This piece joins a toy robot's head to its body; we need 2,000 a year. Heights are from the body's flat top.

- **Below:** it sits on the body and turns on a fixed upright barrel, 4 mm thick and 5.5 mm high. A 7 mm washer and a screw close the barrel; the screw's head ends at 7.7 mm. A rubber ring of 1.5 mm cord goes under the washer and should be squeezed to 1.2 mm, to hold the head's direction.
- **Above:** the head rocks on a 3 mm pin that runs front to back at 9.5 mm. It should come to rest 2.5 degrees to either side, on this piece.
- **Room in the head:** 14.6 mm front to back. It is 32 mm wide up to 5.1 mm, then 17.5 mm wide up to 14.5 mm.

A palm can press on the head with 100 N, all of it through the pin. Room air, dry to damp.

The room in the head suggests the shape: a wide base with a narrow post. I make it 27 x 14 mm and 13.5 high, in beech because a pin and a barrel bear in it. It is sawn from planed strip, rebated on both sides and bored.

The base is 4.5 mm high, so the head's ceiling at 5.1 mm lands on its end, 13.5 mm out, at 0.6 / 13.5, or 2.5 degrees. The post is 12 mm wide and stays clear of the head while it rocks.

A 7.5 mm well from the top takes washer and ring. Its floor is at 4.3 mm, which leaves the ring 5.5 - 4.3 = 1.2 mm once the washer stops on the barrel. The barrel turns in a 4.2 mm hole.

The rocking pin crosses the well above the screw's head, in a 3.2 mm hole. It bears on 3.25 mm of wood at each side: 100 / (2 x 3.25 x 3) = 5 MPa, which beech carries.

CAD program (CadQuery, mm):

```python
"""Neck."""

import cadquery as cq

EASE = 0.3  # sanded edges
GROUND_GAP = 1.7
FOOT_H = 7.5
WAIST_GAP = 0.8  # between the feet and the body
TORSO_H = 23
TORSO_Z = GROUND_GAP + FOOT_H + WAIST_GAP
TORSO_TOP = TORSO_Z + TORSO_H
TORSO_WALL = 2.5
NECK_W = 27
NECK_D, NECK_BASE, POST_W, POST_H = 14, 4.5, 12, 13.5  # a wide base, and a post that rises into the narrow part of the head's room
ROCK_Z, ROCK_HOLE = 42.5, 3.2  # the head rocks on a plain pin
BARREL_L = 8
BARREL_HOLE = 4.2
NUT_WELL = 7.5
NECK_SQUEEZED = 1.2
NUT_Z = TORSO_TOP - TORSO_WALL
NECK_WASHER_Z = NUT_Z + BARREL_L
NECK_FLOOR = NECK_WASHER_Z - NECK_SQUEEZED - TORSO_TOP

shoulders = (
    cq.Workplane("XY", origin=(0, 0, NECK_BASE))
    .pushPoints([(s * (NECK_W + POST_W) / 2, 0) for s in (-1, 1)])
    .rect(NECK_W, NECK_D)
    .extrude(POST_H)
)
rock_pin = (
    cq.Workplane("XZ", origin=(0, 0, ROCK_Z - TORSO_TOP))
    .circle(ROCK_HOLE / 2)
    .extrude(NECK_D / 2, both=True)
)

neck = (
    cq.Workplane("XY")
    .box(NECK_W, NECK_D, POST_H, centered=(True, True, False))
    .edges()
    .fillet(EASE)
    .cut(shoulders)
    .faces(">Z")
    .workplane(origin=(0, 0, POST_H))
    .cboreHole(BARREL_HOLE, NUT_WELL, POST_H - NECK_FLOOR)
    .cut(rock_pin)
)

result = neck
```
